A suction pool cleaner jerks itself along the floor, and every jerk lifts it with about 42 N; this flexible skirt must hold it down by the pressure drop of 85 L/min drawn in beneath it, while silt and small seeds still get through. It turns freely on a fixed collar 106.5 mm across, between a 150 mm sole whose top is 9 mm above the floor and a fixed ring, 114 to 119 mm across, at 17 mm. It may be up to 500 mm across, must ride over steps and curves in chlorinated water and sun, and is wanted 30,000 times a year.

Holding force comes from area, so the skirt is 450 mm across, moulded in one piece in TPU of 80 Shore A. An estimated 0.78 kPa over the inner 300 mm gives about 55 N, still to be tested.

Suction would pull a plain sheet flat and shut off the water. A U-shaped runner under each of sixteen lobes holds the 3 mm sheet 3.5 mm off the floor, and the dirt comes in between the runners. Higher channels would pass more but cling less. Sixteen stand-offs keep the sheet off the sole, so that sixteen 5 mm vents between them stay open; these let out air and ease the cling.

The notches between lobes let each bend by itself over a step, and three ribs stiffen each lobe along its length. The hub is 7 mm thick with a 108 mm bore, which leaves 1 mm of end play and 1.5 mm on diameter.

The model, in FreeCAD:

```python
"""Disc."""

import math
import FreeCAD as App
import Part
from FreeCAD import Vector

TREAD_H = 6
SOLE_T = 3
GROOVE_H = 8
SOLE_TOP = TREAD_H + SOLE_T
GROOVE_TOP = SOLE_TOP + GROOVE_H
DISC_D, DISC_T, DISC_EDGE_T, DISC_FLAT_R = 450, 3, 2.2, 150
DISC_BORE, HUB_W = 108, 5
LOBES = 16
LOBE_R = 25
VALLEY_R = 19
FIN_PITCH, FIN_T, FIN_START, FIN_H = 13, 3.4, 136, 8.5
VENT_D, VENT_R = 5, 67  # over the sole; they let out air and ease the cling
CHANNEL_H, RUNNER_T, RUNNER_START, RUNNER_END = 3.5, 2.4, 115, 210  # water and dirt come in between the runners
STAND_OFF_END = 73
ORIGIN, AXIS = Vector(0, 0, 0), Vector(0, 0, 1)


def sin(degrees):
    return math.sin(math.radians(degrees))


def cos(degrees):
    return math.cos(math.radians(degrees))


def turn(point, degrees):
    """A point turned about the disc's axis."""
    return App.Rotation(AXIS, degrees).multVec(point)


def xz(*points):
    return [Vector(x, 0, z) for x, z in points]


HUB_LOW, HUB_TOP, HUB_R = SOLE_TOP + 0.5, GROOVE_TOP - 0.5, DISC_BORE / 2 + HUB_W + 1


def disc_cone(depth):
    """The disc's section from the hub to its flat, at a depth under the top face."""
    curve = Part.BSplineCurve()
    curve.interpolate(
        Points=xz((HUB_R, HUB_TOP - depth), (DISC_FLAT_R, CHANNEL_H + DISC_T - depth)),
        InitialTangent=Vector(1, 0, -0.05).normalize(),
        FinalTangent=Vector(1, 0, 0),
    )
    return curve.toShape()


def under_disc():
    """All that lies between the floor and the middle of the disc's sheet."""
    cone, middle, edge = disc_cone(DISC_T / 2), (HUB_LOW + HUB_TOP) / 2, DISC_D
    points = xz((edge, CHANNEL_H), (edge, -1), (0, -1), (0, middle), (DISC_BORE / 2 + 1, middle))
    rest = Part.makePolygon([cone.Vertexes[-1].Point] + points + [cone.Vertexes[0].Point])
    return Part.Face(Part.Wire([cone] + rest.Edges)).revolve(ORIGIN, AXIS, 360)


def rib_section(x, y, z, width, height, taper):
    """The section across a rib that runs along x."""
    low, high = width / 2, width / 2 - height * math.tan(math.radians(taper))
    return Part.Face(Part.makePolygon([
        Vector(x, y - low, z),
        Vector(x, y + low, z),
        Vector(x, y + high, z + height),
        Vector(x, y - high, z + height),
        Vector(x, y - low, z),
    ]))


def rib_end(x, y, z, width, height, taper, angle):
    """The round end of a rib: half a cone, turned by an angle from its place on the +y side."""
    low, high = width / 2, width / 2 - height * math.tan(math.radians(taper))
    center = Vector(x, y, z)
    return Part.makeCone(low, high, height, center, AXIS, 180).rotated(center, AXIS, angle)


def rib(start, end, y, z, width, height, taper):
    """A straight rib with round ends and drafted sides."""
    first, last = start + width / 2, end - width / 2
    body = rib_section(first, y, z, width, height, taper).extrude(Vector(last - first, 0, 0))
    ends = [
        rib_end(first, y, z, width, height, taper, 90),
        rib_end(last, y, z, width, height, taper, -90),
    ]
    return body.multiFuse(ends).removeSplitter()


tip, bore, step = DISC_D / 2, DISC_BORE / 2, 360 / LOBES
lobe = Vector(tip - LOBE_R, 0, 0)
reach = lobe.x * cos(step / 2) + math.sqrt((LOBE_R + VALLEY_R) ** 2 - (lobe.x * sin(step / 2)) ** 2)
flank = lobe + (turn(Vector(reach, 0, 0), step / 2) - lobe).normalize() * LOBE_R
other, valley = Vector(flank.x, -flank.y, 0), turn(Vector(reach - VALLEY_R, 0, 0), step / 2)

crest = Part.BSplineCurve()
crest.interpolate(xz((FIN_START, 2.5), (160, 6.5), (205, FIN_H), (tip - 7, FIN_H - 1), (tip, 3)))
base = Part.makePolygon(xz((tip, 3), (tip, 0), (FIN_START, 0), (FIN_START, 2.5)))
side = Part.Face(Part.Wire([crest.toShape()] + base.Edges))
fin_room = side.extrude(Vector(0, LOBE_R, 0)).fuse(side.extrude(Vector(0, -LOBE_R, 0))).removeSplitter()
fins = []
for y in (-FIN_PITCH, 0, FIN_PITCH):
    end = lobe.x + math.sqrt(LOBE_R**2 - y**2) - 2.5
    fin = rib(FIN_START, end, y, 1.5, FIN_T, FIN_H, 4).common(fin_room)
    fins.append(fin.translated(Vector(0, 0, CHANNEL_H)))

# A U-shaped runner under each lobe stands on the floor, so that suction can't shut the channels between them.
# A stand-off between each two vents keeps the sheet off the pad's sole
bend = RUNNER_START + FIN_PITCH
runner = rib_section(bend, FIN_PITCH, 0, RUNNER_T, HUB_LOW, -4).revolve(Vector(bend, 0, 0), AXIS, 180)
legs = []
for y in (-FIN_PITCH, FIN_PITCH):
    legs.append(rib_section(bend, y, 0, RUNNER_T, HUB_LOW, -4).extrude(Vector(RUNNER_END - bend, 0, 0)))
    legs.append(rib_end(RUNNER_END, y, 0, RUNNER_T, HUB_LOW, -4, -90))
runner = runner.multiFuse(legs).removeSplitter()
stand_off = rib(bore + 1.5, STAND_OFF_END, 0, HUB_LOW + 0.1, RUNNER_T, HUB_TOP - HUB_LOW, -2)
room = under_disc()
supports = [runner.common(room), stand_off.common(room)]

top, under = disc_cone(0), disc_cone(DISC_T)
rim = Part.makePolygon(
    [top.Vertexes[-1].Point]
    + xz((tip + 1, CHANNEL_H + DISC_EDGE_T), (tip + 1, CHANNEL_H))
    + [under.Vertexes[-1].Point]
)
hub = Part.makePolygon(
    [under.Vertexes[0].Point]
    + xz(
        (bore + HUB_W - 1.5, HUB_TOP - DISC_T - 1),
        (bore + HUB_W - 2, HUB_LOW),
        (bore + 0.5, HUB_LOW),
        (bore, (HUB_LOW + HUB_TOP) / 2),
        (bore + 0.5, HUB_TOP),
    )
    + [top.Vertexes[0].Point]
)
disc = Part.Face(Part.Wire([top] + rim.Edges + [under] + hub.Edges)).revolve(ORIGIN, AXIS, 360)

arcs = []
for k in range(LOBES):
    for points in ((other, Vector(tip, 0, 0), flank), (flank, valley, turn(other, step))):
        arcs.append(Part.Arc(*[turn(p, k * step) for p in points]).toShape())
disc = disc.common(Part.Face(Part.Wire(arcs)).extrude(Vector(0, 0, GROOVE_TOP)))

disc = disc.multiFuse([fin.rotated(ORIGIN, AXIS, k * step) for k in range(LOBES) for fin in fins])
disc = disc.multiFuse([s.rotated(ORIGIN, AXIS, k * step) for k in range(LOBES) for s in supports])
disc = disc.removeSplitter()
vents = [
    Part.makeCylinder(VENT_D / 2, 2 * GROOVE_TOP, turn(Vector(VENT_R, 0, -GROOVE_TOP), (k + 0.5) * step))
    for k in range(LOBES)
]
disc = disc.cut(vents)

result = disc
Part.show(result)
```
